Closes a servo motor's rear and carries bearing, brake, position sensor and connectors. Datum: joint face z = 0, shaft end +z, y up.

- Housing: 140 across flats, bore 123 by 10, 2 mm O-ring; M6 on 142 circle at 30°, 150°, 210°, 330°.
- Bearing 62 x 16 from z = 1.5. Brake on z = 20: spigot 62 x 2.5; on 84 circle, M5 every 90°, 4 mm dowel at 225°, plug at 110°.
- Sensor: 56 across, to z = -60; M3 on 84 circle at 135° and 315°, z = -8.7.
- Cover: z = -55, spigot 98, M4 on 111 circle, diagonals.
- Connectors at y = 70: x 19, z -23, M4 on 32 square, 26 passage; x -24, z -25, M3 on 19.8 square, 14 passage.
- Stator plug: z = 9, M3 on 107 circle at 41° and 79°; five leads pass rearward.
- Earth screw M4, 84 circle, 17°.
- 360 N radial, 930 N rearward, 30 N m; dust and water jets (IP65); 4,000 yearly.

So many neighbours meet here that one casting is cheaper than brackets. Gravity cast A356 gives sound metal round the bearing, with 1° of draft and 1.2 mm of stock on machined faces.

A plate closes the housing, 7 mm thick at the rim and 8.2 mm inside the spigot, where its front stays as cast. On its front a 72 mm hub leaves 5 mm round the bearing, and bosses beside it take the brake's screws and dowel. Bearing and brake spigot share one H7 bore, so the brake is centred on the shaft. The 930 N of thrust lands on a shoulder 4 mm wide.

Behind the plate stands a pot with a 96 bore, open to the rear, so the sensor can be reached by taking off the cover. Four posts blended into its wall hold the cover's threads.

On top, a pad 82 by 43 is milled level with the housing and takes both connectors; their wells open into the pot. A curved window lets the stator's leads through. The earth seat is spot faced to bare metal. Each side has two lugs.

The part in FreeCAD (millimetres):

```python
"""Rear shield."""

import math
import FreeCAD as App
import Part
from FreeCAD import Vector

FRAME = 140
REGISTER_D = 123  # centres flange and shield in the tube
REGISTER_PLAY = 0.04
SPIGOT_L, SPIGOT_BORE = 9, 112
CASE_GROOVE_D = 119.9
CASE_GROOVE_W = 2.65
CASE_GROOVE_AT = 3.5
BOLT_PCD = 142
SHIELD_BOLT_ANGLES = [30, 150, 210, 330]
CLEARANCE = {2.5: 2.9, 3: 3.4, 4: 4.5, 5: 5.5, 6: 6.6}
TAP_DRILL = {2.5: 2.05, 3: 2.5, 4: 3.3, 5: 4.2, 6: 5.0, 8: 6.8, 10: 8.5}
DRILL_POINT = 140
LEAD_IN = 0.5
STOCK = 1.2
FLANGE_T = 18
TUBE_L, BAND_W, CHANNEL_D, CHANNEL_FILLET = 302, 91, 139, 6
RIB_R = 0.7
SHIELD_X = -FLANGE_T - TUBE_L
PLATE_T, SHIELD_DRAFT = 7, 1
POT_D, POT_BORE, POT_L, POST_BLEND, ROOT_BLEND = 106, 96, 55, 4, 2
POST_PCD, POST_D, POST_THREAD, POST_DEPTH = 111, 11.5, 10, 13
PAD_W, PAD_L = 82, 43
LUG_L, LUG_T, LUG_GAP, LUG_WEB_AT = 20, 5, 6, 63
LUG_FOOT_W, LUG_FOOT_AT = 22, 56
REAR_BEARING = (30, 62, 16)  # 6206; it locates the rotor, beside brake and encoder
REAR_HUB_D, REAR_HUB_L, REAR_BEARING_AT, WEB_BORE = 72, 20, 1.5, 54
BRAKE_PCD, BRAKE_BOSS_D = 84, 11
DOWEL_D = 4
DOWEL_DEPTH = 7
DOWEL_ANGLE = 225
DOWEL_BOSS_D = 8
BRAKE_PORT_D, BRAKE_PORT_ANGLE = 9.5, 110  # the brake's socket looks through it
COUPLING_PCD = 84
COUPLING_ANGLES = (135, 315)
COUPLING_BOSS_H = 1.7
COUPLING_TAB_W = 9
WINDOW_ANGLE, WINDOW_SPAN, WINDOW_R, WINDOW_W = 60, 22, 42, 10
EAR_PCD = 107
EAR_SPREAD = 19
EAR_BOSS_D = 7.6
EAR_THREAD = 7
EAR_DEPTH = 9
EARTH_ANGLE = 17
EARTH_BOSS_H = 4
EARTH_SEAT_H = 1
COVER_SEAT_D, COVER_SPIGOT_L = 98, 6
POWER = dict(x=-343, y=19, holes=32, screw=4, well=26)
SIGNAL = dict(x=-345, y=-24, holes=19.8, screw=3, well=14)
PAD_THREAD, PAD_DEPTH, WELL_DEPTH = 8, 10.5, 37

ORIGIN, X_DIR, Z_DIR = Vector(0, 0, 0), Vector(1, 0, 0), Vector(0, 0, 1)


def polar(radius, angle):
    return radius * math.cos(math.radians(angle)), radius * math.sin(math.radians(angle))


def circle_points(pcd, angles):
    return [polar(pcd / 2, angle) for angle in angles]


def square_points(side):
    return [(i * side / 2, j * side / 2) for i, j in ((1, 1), (-1, 1), (-1, -1), (1, -1))]


def lean(height, degrees):
    return height * math.tan(math.radians(degrees))


def line(start, end):
    return Part.LineSegment(Vector(*start, 0), Vector(*end, 0)).toShape()


def arc(center, radius, start, end):
    """An arc in XY from one angle to another; clockwise if the end is the smaller."""
    points = [Vector(*center, 0) + Vector(*polar(radius, angle), 0) for angle in (start, (start + end) / 2, end)]
    return Part.Arc(*points).toShape()


def corner_wire(points, radii):
    """A closed wire through the points, rounded where a corner has a radius."""
    arcs, ends = {}, []
    for i, (point, radius) in enumerate(zip(points, radii)):
        if not radius:
            ends.append((point, point))
            continue
        back = (points[i - 1] - point).normalize()
        ahead = (points[(i + 1) % len(points)] - point).normalize()
        half = back.getAngle(ahead) / 2
        reach = radius / math.tan(half)
        middle = point + (back + ahead).normalize() * (radius / math.sin(half) - radius)
        ends.append((point + back * reach, point + ahead * reach))
        arcs[i] = Part.Arc(ends[-1][0], middle, ends[-1][1]).toShape()
    outline = []
    for i in range(len(points)):
        if i in arcs:
            outline.append(arcs[i])
        outline.append(Part.LineSegment(ends[i][1], ends[(i + 1) % len(points)][0]).toShape())
    return Part.Wire(outline)


def turned(*corners):
    """The solid of revolution of an outline through (radius, z) or (radius, z, corner radius)."""
    points = [Vector(corner[0], 0, corner[1]) for corner in corners]
    radii = [corner[2] if len(corner) == 3 else 0 for corner in corners]
    return Part.Face(corner_wire(points, radii)).revolve(ORIGIN, Z_DIR, 360)


def rectangle(x0, y0, x1, y1, radius=0):
    points = [Vector(x0, y0, 0), Vector(x1, y0, 0), Vector(x1, y1, 0), Vector(x0, y1, 0)]
    return corner_wire(points, [radius] * 4)


def drafted(outline, start, amount, taper):
    """A prism from z = start that narrows on its way; outline(inset) draws its section."""
    first = outline(0).translated(Vector(0, 0, start))
    last = outline(lean(abs(amount), taper)).translated(Vector(0, 0, start + amount))
    return Part.makeLoft([first, last], True, True)


def tapped_hole(size, thread, depth, place):
    """The room of a blind tapped hole that goes down from z = 0 of its place."""
    core = TAP_DRILL[size] / 2
    hole = turned((0, 0), (size / 2, 0), (size / 2, -thread), (core, -thread), (core, -depth),
                  (0, -depth - lean(core, 90 - DRILL_POINT / 2)))
    hole.Placement = place
    return hole


def drill(x, y, top, bottom, radius):
    """The room of a plain hole between two heights."""
    return Part.makeCylinder(radius, top - bottom, Vector(x, y, bottom))


def spigot_outline(face, way):
    """The outside of a register that enters the tube, from the joint face to its tip, with the O-ring groove."""
    r, groove = (REGISTER_D - REGISTER_PLAY) / 2, CASE_GROOVE_D / 2
    steps = [(r, 0), (r, CASE_GROOVE_AT), (groove, CASE_GROOVE_AT), (groove, CASE_GROOVE_AT + CASE_GROOVE_W),
             (r, CASE_GROOVE_AT + CASE_GROOVE_W), (r, SPIGOT_L - LEAD_IN), (r - LEAD_IN, SPIGOT_L)]
    return [(radius, face + way * along) for radius, along in steps]


def body_outline(inset):
    """Four flat bands with a channel at each corner, where the mounting bolts pass."""
    side, band, rib = FRAME / 2 - inset, BAND_W / 2 - inset, RIB_R - inset
    blend = CHANNEL_FILLET + inset
    v = BAND_W / 2 + CHANNEL_FILLET
    u = math.sqrt((CHANNEL_D / 2 + CHANNEL_FILLET) ** 2 - v ** 2)
    angle = math.degrees(math.atan2(v, u))
    quarter = [
        line((side, rib - band), (side, band - rib)),
        arc((side - rib, band - rib), rib, 0, 90),
        line((side - rib, band), (u, band)),
        arc((u, v), blend, -90, angle - 180),
        arc((0, 0), CHANNEL_D / 2 - inset, angle, 90 - angle),
        arc((v, u), blend, -90 - angle, -180),
        line((band, u), (band, side - rib)),
        arc((band - rib, side - rib), rib, 0, 90),
    ]
    return Part.Wire([edge.rotated(ORIGIN, Z_DIR, turn) for turn in (0, 90, 180, 270) for edge in quarter])


def pad_place(size, dx=0, dy=0):
    """A point of the connector pad in the shield's coordinates, with z out of the pad."""
    return App.Placement(Vector(size["y"] + dy, FRAME / 2, size["x"] + dx - SHIELD_X), App.Rotation(X_DIR, -90))


def ear_points(angle=WINDOW_ANGLE):
    return circle_points(EAR_PCD, (angle - EAR_SPREAD, angle + EAR_SPREAD))


def pot_outline(more=0.0):
    """The pot with the cover's four posts blended into it."""
    at, far_off, near = POST_PCD / 2, POT_D / 2 + POST_BLEND, POST_D / 2 + POST_BLEND
    a = math.degrees(math.acos((at ** 2 + far_off ** 2 - near ** 2) / (2 * at * far_off)))
    x, y = polar(far_off, a)
    b = math.degrees(math.atan2(y, x - at))
    edges = []
    for post in (45, 135, 225, 315):
        edges += [
            arc((0, 0), POT_D / 2 + more, post - 90 + a, post - a),
            arc(polar(far_off, post - a), POST_BLEND - more, post + 180 - a, post + 180 - b),
            arc(polar(at, post), POST_D / 2 + more, post - b, post + b),
            arc(polar(far_off, post + a), POST_BLEND - more, post + 180 + b, post + 180 + a),
        ]
    return Part.Wire(edges)


def pad_outline(inset):
    top = FRAME / 2 + STOCK + lean(PAD_L, SHIELD_DRAFT)
    side = (PAD_W + 1) / 2 - inset
    return rectangle(-side, top - 40 + inset, side, top - inset)


def lug_outline(inset):
    x, y = (FRAME - 1) / 2 - inset, LUG_GAP / 2 + LUG_T - inset
    web, gap = LUG_WEB_AT - inset, LUG_GAP / 2 + inset
    corners = [(x, -y), (x, -gap), (web, -gap), (web, gap), (x, gap), (x, y),
               (-x, y), (-x, gap), (-web, gap), (-web, -gap), (-x, -gap), (-x, -y)]
    return corner_wire([Vector(*corner, 0) for corner in corners], [0] * len(corners))


def foot_outline(inset):
    x, y = LUG_FOOT_AT - inset, LUG_FOOT_W / 2 - inset
    return rectangle(-x, -y, x, y, 2 - inset)


def boss(width, height, angle):
    """A drafted boss on the brake's pitch circle, drawn out towards the hub."""
    outer, inner = BRAKE_PCD / 2, BRAKE_PCD / 2 - 6

    def outline(inset):
        r = width / 2 - inset
        return Part.Wire([arc((outer, 0), r, -90, 90), line((outer, r), (inner, r)),
                          arc((inner, 0), r, 90, 270), line((inner, -r), (outer, -r))])

    return drafted(outline, 0, height, 2).rotated(ORIGIN, Z_DIR, angle)


def window_outline(inset):
    r = WINDOW_W / 2 - inset
    start, end = WINDOW_ANGLE - WINDOW_SPAN / 2, WINDOW_ANGLE + WINDOW_SPAN / 2
    return Part.Wire([
        arc((0, 0), WINDOW_R + r, start, end),
        arc(polar(WINDOW_R, end), r, end, end + 180),
        arc((0, 0), WINDOW_R - r, end, start),
        arc(polar(WINDOW_R, start), r, start + 180, start + 360),
    ])


def shield_room():
    """The inside of the pot, with two bosses for the encoder's coupling and one for the earth lug."""
    end = -POT_L - STOCK
    room = turned((0, -PLATE_T), (0, end), (POT_BORE / 2, end), (POT_BORE / 2 - lean(POT_L - PLATE_T, SHIELD_DRAFT), -PLATE_T, 0.4))
    for x, y in circle_points(COUPLING_PCD, COUPLING_ANGLES):
        height = COUPLING_BOSS_H + STOCK
        room = room.cut(Part.makeCone(3.6, 3.9, height, Vector(x, y, -PLATE_T - height)))
    x, y = polar(BRAKE_PCD / 2, EARTH_ANGLE)
    height = EARTH_SEAT_H + STOCK
    return room.cut(Part.makeCone(4.1, 4.3, height, Vector(x, y, -PLATE_T - height)))


def shield_casting():
    """The rear shield as it leaves the die; z = 0 is the finished joint face."""
    end, hub_end, tip = -POT_L - STOCK, REAR_HUB_L + STOCK, SPIGOT_L + STOCK
    plate = drafted(body_outline, STOCK, -PLATE_T - STOCK, SHIELD_DRAFT)
    pot = Part.makeLoft([pot_outline(lean(-end, SHIELD_DRAFT)), pot_outline().translated(Vector(0, 0, end))], True, True)
    casting = plate.fuse(pot).removeSplitter()
    root = [e for e in casting.Edges if abs(e.CenterOfMass.z + PLATE_T) < 0.01
            and all(math.hypot(v.X, v.Y) < CHANNEL_D / 2 - 1 for v in e.Vertexes)]
    casting = casting.makeFillet(ROOT_BLEND, root)
    # Connector pad
    parts = [drafted(pad_outline, STOCK, -PAD_L - STOCK, SHIELD_DRAFT)]
    # Two lugs a side, with a web between them
    parts.append(drafted(lug_outline, 1 - PLATE_T, -LUG_L - 1, 1.5))
    parts.append(drafted(foot_outline, 1 - PLATE_T, -LUG_L - 1, 1.5))  # their foot on the pot
    # Spigot, bearing hub, and the bosses of brake, dowel, stator plug and earth screw
    spigot, seat = REGISTER_D / 2 + STOCK, REAR_BEARING[1] / 2 - STOCK
    parts.append(turned((SPIGOT_BORE / 2, 0), (spigot + 0.3, 0), (spigot, tip), (SPIGOT_BORE / 2 + 0.5, tip)))
    parts.append(turned((0, 0), (REAR_HUB_D / 2 + 0.7, 0), (REAR_HUB_D / 2, hub_end), (0, hub_end)))
    parts += [boss(BRAKE_BOSS_D + 1.4, hub_end, angle) for angle in range(0, 360, 90)]
    parts.append(boss(DOWEL_BOSS_D + 1.4, hub_end, DOWEL_ANGLE))
    for x, y in ear_points():
        parts.append(Part.makeCone(EAR_BOSS_D / 2 + 0.4, EAR_BOSS_D / 2, tip, Vector(x, y, 0)))
    parts.append(Part.makeCone(5, 4.7, EARTH_BOSS_H, Vector(*polar(BRAKE_PCD / 2, EARTH_ANGLE), 0)))
    for part in parts:
        casting = casting.fuse(part).removeSplitter()
    casting = casting.cut(turned((0, hub_end), (seat, hub_end), (seat - 0.7, REAR_BEARING_AT + STOCK, 1.5), (WEB_BORE / 2, REAR_BEARING_AT + STOCK),
                                 (WEB_BORE / 2 - 0.4, -PLATE_T), (0, -PLATE_T)))
    casting = casting.cut(shield_room())
    # Window for the leads
    casting = casting.cut(drafted(window_outline, STOCK, -PLATE_T - STOCK, 3))
    return casting.removeSplitter()


far, seat, cover = FRAME, REAR_BEARING[1] / 2, COVER_SEAT_D / 2
shield = shield_casting()
cuts = []
# Joint face, register and the stator plug's seats
inner = (EAR_PCD - EAR_BOSS_D) / 2 - 0.5
cuts.append(turned((far, 0), *spigot_outline(0, 1), (inner, SPIGOT_L), (inner, SPIGOT_L + 5), (far, SPIGOT_L + 5)))
# The brake's face, and the seat of the bearing and of the brake's spigot, H7
cuts.append(turned((0, REAR_HUB_L + 5), (far, REAR_HUB_L + 5), (far, REAR_HUB_L), (seat + LEAD_IN, REAR_HUB_L), (seat, REAR_HUB_L - LEAD_IN),
                   (seat, REAR_BEARING_AT), (0, REAR_BEARING_AT)))
# The cover's seat, H7
cuts.append(turned((0, COVER_SPIGOT_L + 1 - POT_L), (cover, COVER_SPIGOT_L + 1 - POT_L), (cover, 1.2 - POT_L), (cover + LEAD_IN, -POT_L),
                   (far, -POT_L), (far, -POT_L - 5), (0, -POT_L - 5)))
# The pad is milled level with the tube
cuts.append(Part.makeBox(FRAME, 5, FRAME, Vector(-FRAME / 2, FRAME / 2, -FRAME / 2)))
for x, y in circle_points(BOLT_PCD, SHIELD_BOLT_ANGLES):
    cuts.append(drill(x, y, 0, -PLATE_T, CLEARANCE[6] / 2))
for x, y in circle_points(BRAKE_PCD, range(0, 360, 90)):
    cuts.append(drill(x, y, REAR_HUB_L, -PLATE_T, CLEARANCE[5] / 2))
earth_x, earth_y = polar(BRAKE_PCD / 2, EARTH_ANGLE)
cuts.append(drill(earth_x, earth_y, EARTH_BOSS_H + 1, -PLATE_T - EARTH_SEAT_H, 4 / 2))
cuts.append(drill(*polar(BRAKE_PCD / 2, BRAKE_PORT_ANGLE), STOCK + 1, -PLATE_T, BRAKE_PORT_D / 2))
cuts.append(drill(*polar(BRAKE_PCD / 2, DOWEL_ANGLE), REAR_HUB_L, REAR_HUB_L - DOWEL_DEPTH - 1, DOWEL_D / 2))  # reamed
for x, y in ear_points():
    cuts.append(tapped_hole(3, EAR_THREAD, EAR_DEPTH, App.Placement(Vector(x, y, SPIGOT_L), App.Rotation())))
for x, y in circle_points(COUPLING_PCD, COUPLING_ANGLES):
    cuts.append(drill(x, y, STOCK + 1, -PLATE_T - COUPLING_BOSS_H, 3 / 2))
# Spot faces, kept free of paint: the coupling's bosses and the earth lug's seat
for x, y, z in [(x, y, -PLATE_T - COUPLING_BOSS_H) for x, y in circle_points(COUPLING_PCD, COUPLING_ANGLES)] + [
        (earth_x, earth_y, -PLATE_T - EARTH_SEAT_H)]:
    cuts.append(drill(x, y, z, z - 2 * STOCK, COUPLING_TAB_W / 2))
for x, y in circle_points(POST_PCD, range(45, 360, 90)):
    cuts.append(tapped_hole(4, POST_THREAD, POST_DEPTH, App.Placement(Vector(x, y, -POT_L), App.Rotation(X_DIR, 180))))
for size in (POWER, SIGNAL):
    cuts.append(Part.makeCylinder(size["well"] / 2, WELL_DEPTH, pad_place(size).Base, Vector(0, -1, 0)))  # cable well
    for dx, dy in square_points(size["holes"]):
        cuts.append(tapped_hole(size["screw"], PAD_THREAD, PAD_DEPTH, pad_place(size, dx, dy)))
for tool in cuts:
    shield = shield.cut(tool)

result = shield.removeSplitter()
Part.show(result)
```
